Eight suction cups on a carton gripper each hang beside an aluminium profile rail, and this part connects cup and rail. The rail is 40 mm wide with an 8 mm slot along its middle that takes M8 slot nuts; the cup's threaded holder is M14 x 1 with a 19 mm hexagon, and its axis must lie 55 mm from the slot's centre line. A cup pulls with up to 95 N, there is free room to 90 mm from the slot, and 3,200 are needed a year.

With 3,200 a year and a light load, the best part is one that needs a single cut. This is a flat plate of 6061-T6, 5 mm thick, laser-cut with all its holes and tumbled.

It is 60 x 95 mm. One end lies flush with the rail's far edge, so the full 40 mm of rail supports it. Two 9 mm holes, 32 mm apart along the slot, keep the plate from turning. The 14.5 mm hole for the cup's holder lies 55 mm from them, with 12.7 mm of metal to the outer edge.

The cup pulls the plate away from the rail, so it bends most at the screws, 55 mm from the cup: 95 N x 55 mm = 5.2 N m. Over (60 - 2 x 9) x 5² / 6 = 175 mm³ that is 30 MPa, and 6061-T6 yields at 240 MPa or more, so no bend or rib is needed.

The model, in CadQuery:

```python
"""Cup plate. The origin is the middle of the face that lies on the rail; x runs along the slot, whose centre line is at y = -27.5."""

import cadquery as cq

CUP_REACH = 55
PLATE = 5
# length, width, thickness, holes as (x, y, diameter)
length, width, thick, holes = (60, 95, PLATE, [(-16, -27.5, 9), (16, -27.5, 9), (0, CUP_REACH - 27.5, 14.5)])
PLATE_CORNER = 6

part = (
    cq.Workplane("XY")
    .box(length, width, thick, centered=(True, True, False))
    .edges("|Z")
    .fillet(PLATE_CORNER)
)
for u, v, d in holes:
    part = part.cut(cq.Workplane("XY").center(u, v).circle(d / 2).extrude(thick))

result = part
```
